Between a servo motor's frame and its encoder cover sits a bracket that carries the rear bearing and the encoder. Datum: the frame's rear face on the axis; z rearward, y up, angles anticlockwise from the rear.

- Frame and cover each have a 35 mm bore, sealed with 1 mm O-ring cord. The cover's bore is 4 mm deep.
- Outside follows the frame: four lobes to 20 mm, waist radius 19.4.
- Bearing 15 × 5 mm, z −3.5 to 1.5, must slide. Behind it a 14.6 mm wave spring works at 2.2 mm height and up to 50 N.
- Encoder base: flat seat at z 5.5, 9.98 mm pilot 1.5 mm long, M2 screws at radius 13.9, 30° and 225°, reaching 4.4 mm deep.
- At radius 20, M2 cover screws pass at 30/150/240/330°; countersunk M1.6 screws hold the bracket at 60/210°.
- Radial load 53 N; 20,000 a year.

The bearing, the encoder pilot and both housing joints must share one axis, so a single piece carries them all. It is die cast in A380, then turned on both sides.

A 2 mm plate lies between frame and cover. From it a 34.98 mm spigot runs 3.5 mm each way, with a groove 0.8 mm deep from the bore, which squeezes the cord by 20%.

The 15 mm seat ends at z 3.7, which gives the spring its 2.2 mm. The web behind it is 1.8 mm thick and has a 10 mm hole that centres the encoder base. A cored ring between bearing boss and rim saves metal and keeps the walls even; its sides have 4° of draft.

Two pads in that hollow add 2.5 mm to the 2 mm web, so the encoder's M2 screws get 4.5 mm of thread. The uneven screw angles let the bracket go on one way only.

The model, in CadQuery:

```python
"""Rear bracket."""

import math
import cadquery as cq

SIDE = 40
FLANGE_T = 4
FLANGE_DRAFT = 2  # on the plate's cast edge
LOBE, LOBE_FLAT, LOBE_DROP, WAIST_R, EDGE_R = 12.4, 10.8, 1.4, 19.4, 1
FRAME_L = 48.5
BAND_T = 2
FRAME_END = FLANGE_T + FRAME_L
BORE = 35
SPIGOT_PLAY, SPIGOT_L, LEAD_IN = 0.02, 3.5, 0.4
GROOVE_DEEP = 0.8
GROOVE_W = 1.3
GROOVE_FROM = 1
GROOVE_D = BORE - 2 * GROOVE_DEEP
RING_R = 14.9
CAST_DRAFT = 4
CAST_R = 0.8
SCREW_R = 20
BRACKET_SCREW_ANGLES = (60, 210)  # two M1.6 keep the rear bracket on while the cover is off, and one way round only
BRACKET_HOLE = 1.8
BRACKET_SINK = 3.7
COVER_SCREW_ANGLES = (30, 150, 240, 330)
M2_HOLE = 2.4
REAR_BEARING, REAR_BEARING_AT = (6, 15, 5, 8.9), 49  # 696, shielded, sliding
WAVE_HIGH = 2.2
WAVE_AT = REAR_BEARING_AT + REAR_BEARING[2]
REAR_BOSS_R, REAR_WEB_T, REAR_HOLE, REAR_PAD_D, REAR_PAD_H = 9.9, 2, 10, 4.6, 2.5
REAR_POCKET = WAVE_AT + WAVE_HIGH - FRAME_END
REAR_FACE = BAND_T + SPIGOT_L
BASE_SCREW_R = 13.9
BASE_SCREW_ANGLES = (30, 225)


def polar(radius, angle):
    return radius * math.cos(math.radians(angle)), radius * math.sin(math.radians(angle))


def lean(height, angle):
    """How far a face with that draft leans over that height."""
    return height * math.tan(math.radians(angle))


def turned(points, rounds):
    """A solid of revolution about z through points (radius, z); the corners listed in rounds get the casting's radius."""
    (x0, z0), (x1, z1) = rounds
    around = cq.selectors.BoxSelector((x0 - 0.1, z0 - 0.1, -1), (x1 + 0.1, z1 + 0.1, 1))
    half = cq.Sketch().polygon([*points, points[0]]).vertices(around).fillet(CAST_R).reset()
    return cq.Workplane("XZ").placeSketch(half).revolve(360, (0, 0, 0), (0, 1, 0))


def body_outline():
    """The section of frame, rear bracket and cover."""
    waist = math.sqrt(WAIST_R**2 - LOBE**2)
    side = [(LOBE, waist), (LOBE, SIDE / 2 - LOBE_DROP), (LOBE_FLAT, SIDE / 2)]
    side += [(-x, y) for x, y in side[::-1]]
    outline = cq.Workplane("XY").moveTo(*side[0])
    for quarter in range(4):
        for point in side[1:]:
            outline = outline.lineTo(*point)
        side = [(-y, x) for x, y in side]
        outline = outline.threePointArc(polar(WAIST_R, 135 + 90 * quarter), side[0])
    return cq.Sketch().face(outline.wire().val()).vertices().fillet(EDGE_R).reset()


def spigot_side(root, way):
    """The outside of a spigot that starts at z = root and points along way: land, O-ring groove, land, lead-in."""
    r, floor = (BORE - SPIGOT_PLAY) / 2, BORE / 2 - GROOVE_DEEP
    steps = [(r, 0), (r, GROOVE_FROM), (floor, GROOVE_FROM), (floor, GROOVE_FROM + GROOVE_W), (r, GROOVE_FROM + GROOVE_W), (r, SPIGOT_L - LEAD_IN), (r - LEAD_IN, SPIGOT_L)]
    return [(radius, root + way * z) for radius, z in steps]


def rear_hollow():
    """The cored ring between the rear bracket's bearing boss and its rim, and the two corners on its floor."""
    floor, mouth = REAR_FACE - REAR_WEB_T, -SPIGOT_L
    corners, slope = [(REAR_BOSS_R, floor), (RING_R, floor)], lean(floor - mouth, CAST_DRAFT)
    return [(REAR_BOSS_R - slope, mouth), *corners, (RING_R + slope, mouth)], corners


def rear_pads():
    """Two pads in the hollow, which take the threads of the encoder's screws."""
    return (
        cq.Workplane("XY", origin=(0, 0, REAR_FACE - REAR_WEB_T - REAR_PAD_H))
        .pushPoints([polar(BASE_SCREW_R, a) for a in BASE_SCREW_ANGLES])
        .circle(REAR_PAD_D / 2)
        .extrude(REAR_PAD_H + 0.5, taper=-CAST_DRAFT)
    )


def band_plate():
    """The rear bracket's plate, whose edge shows between frame and cover."""
    return (
        cq.Workplane("XY", origin=(0, 0, BAND_T))
        .placeSketch(body_outline())
        .extrude(-BAND_T, taper=FLANGE_DRAFT)
    )


seat, hole = REAR_BEARING[1] / 2, REAR_HOLE / 2
hollow, corners = rear_hollow()
bracket = (
    band_plate()
    .pushPoints([(0, 0)])
    .hole(GROOVE_D)
    .union(turned([(hole, REAR_POCKET), (seat, REAR_POCKET), (seat, LEAD_IN - SPIGOT_L), (seat + LEAD_IN, -SPIGOT_L), *hollow,
                   *spigot_side(0, -1)[::-1], *spigot_side(BAND_T, 1), (hole + LEAD_IN, REAR_FACE), (hole, REAR_FACE - LEAD_IN)], corners))
    .union(rear_pads())
    .copyWorkplane(cq.Workplane("XY", origin=(0, 0, REAR_FACE)))
    .pushPoints([polar(BASE_SCREW_R, a) for a in BASE_SCREW_ANGLES])
    .hole(2, REAR_WEB_T + REAR_PAD_H + 1)
    .copyWorkplane(cq.Workplane("XY", origin=(0, 0, BAND_T)))
    .pushPoints([polar(SCREW_R, a) for a in COVER_SCREW_ANGLES])
    .hole(M2_HOLE)
    .pushPoints([polar(SCREW_R, a) for a in BRACKET_SCREW_ANGLES])
    .cskHole(BRACKET_HOLE, BRACKET_SINK, 90)
)

result = bracket
```
